- Upright post on top of a lathe tool holder. Two nuts run on it and set the tool's height.
- Datum: the holder's top face.
- Below it: a blind hole 11 mm deep with a flat floor, threaded M10 × 1 for the first 9.5 mm and 9 mm in diameter below that.
- Above it: a height nut 5 mm thick, a spring washer 0.8 mm high as fitted and a lock nut 8.4 mm thick, all for M10 × 1. The height nut must travel at least 15 mm up from the top face.
- Nothing may reach more than 45 mm above the top face.
- The lock nut is tightened to about 3 N·m, and this piece must not turn with it. It must be replaceable.
- Knocks, coolant and chips; wiped with oil.
- One per holder, 1,500 holders a year.

Nuts and washer stack to 14.2 mm, so 15 mm of travel needs about 30 mm of stud above the holder. I make it 46 mm long: 11 in the hole and 35 above, which gives 20 mm of travel.

The thread cannot reach the hole's floor, so the lower end is a plain point 8.6 mm in diameter and 2.5 mm long. It passes the 9 mm bore and seats on the floor. Screwed down hard there, with thread locker, the stud stays put when the lock nut is turned.

A 5 mm hex socket in the top does the tightening and lets a damaged stud be removed. It is 5 mm deep, with a pilot hole 8 mm deep for the broach's chips.

The stud is turned and threaded on 10 mm bright bar, so only the point is cut down. 42CrMo4, hardened and blackened, protects thread and socket from knocks. Chamfers of 0.7 mm lead the nuts on.

CAD program (OpenSCAD, mm):

```openscad
// Stud, upright: z = 0 is the end of its point, on the hole's floor, 11 mm below the holder's top face.

$fn = 96;

LEAD_IN = 0.7;  // chamfer at the ends of outside threads
SINK = 0.4;  // chamfer at the socket's mouth
KEY_DEEP = 5;
PILOT_DEEP = 8;
STUD_D = 10;
STUD_L = 46;
STUD_AF = 5.05;  // socket for a 5 mm ISO 2936 key
STUD_PILOT = 5.1;
DOG_D = STUD_D - 2 * LEAD_IN;  // plain point that seats on the hole's floor
DOG_L = 2.5;
eps = 0.01;

module body() {
    rotate_extrude()
        polygon([
            [0, 0],
            [DOG_D / 2, 0],
            [DOG_D / 2, DOG_L],
            [STUD_D / 2, DOG_L + LEAD_IN],
            [STUD_D / 2, STUD_L - LEAD_IN],
            [STUD_D / 2 - LEAD_IN, STUD_L],
            [0, STUD_L]
        ]);
}

module pilot() {
    rotate_extrude()
        polygon([
            [0, -PILOT_DEEP],
            [STUD_PILOT / 2, -PILOT_DEEP],
            [STUD_PILOT / 2, -SINK],
            [STUD_PILOT / 2 + SINK + eps, eps],
            [0, eps]
        ]);
}

module socket() {
    translate([0, 0, -KEY_DEEP])
        cylinder(r = STUD_AF / 2 / cos(30), h = KEY_DEEP + eps, $fn = 6);
}

difference() {
    body();
    translate([0, 0, STUD_L]) {
        pilot();
        socket();
    }
}
```
